Under the boring line of a double head hinge boring machine, the 10 mm laminate worktop needs a support on each side of the middle, 600 a year in all. Each spans 525 mm between two frame ribs whose tops are level with the worktop's underside, and it meets the upright front face of a beam behind; measured forward from that face, the 35 mm cutters' axes lie at 135 mm and the rear of the front frame tube at 450 mm. Two heads, never closer together than 272 mm, can each press down with 1,050 N anywhere along the span, people lean on the top with 500 N, and M8 bolts underneath must come out forwards with their heads rising to 45.7 mm below the worktop.

The support has to be flat on top, stiff over 525 mm and shallow enough for the bolts to pass. I fold a channel from 2.5 mm S235, open side down: 160 mm wide, with 40 mm flanges. It needs no tooling of its own, and it welds to both ribs and the beam.

The width carries the flat, which ends 5 mm short of the edge at the bend, 2.5 mm past the cutter's front edge, which is 135 + 17.5 = 152.5 mm from the beam. It also cuts the worktop's open gap to 290 mm, where a 100 mm strip under 500 N sees 22 MPa.

With both heads over one channel the worst moment is 1,050 × (525 − 136)² / (2 × 525) = 151 N m. The section modulus is about 2,260 mm³, so the flange edges see 67 MPa on average, even if the beam gives no help. The 40 mm flanges leave 5.7 mm over a bolt's head as it is drawn out. The channel is powder coated with the frame.

The model, in CadQuery:

```python
"""Worktop bearer."""

import cadquery as cq

BASE_W = 1180
LEG_T = 2.5
TUBE_W = 50
RIB_IN = 15
RIB_X = [k * (BASE_W / 2 - RIB_IN) for k in (-1, 0, 1)]
BEARER_W, BEARER_H, BEARER_L = 160, 40, RIB_X[2] - TUBE_W  # channels under the boring line

inside = (
    cq.Workplane("XY", origin=(0, -BEARER_W / 2, -BEARER_H))
    .box(BEARER_L, BEARER_W - 2 * LEG_T, BEARER_H - LEG_T, centered=(True, True, False))
    .edges("|X and >Z")
    .fillet(LEG_T)
)

result = (
    cq.Workplane("XY", origin=(0, -BEARER_W / 2, -BEARER_H))
    .box(BEARER_L, BEARER_W, BEARER_H, centered=(True, True, False))
    .edges("|X and >Z")
    .fillet(2 * LEG_T)
    .cut(inside)
)
```
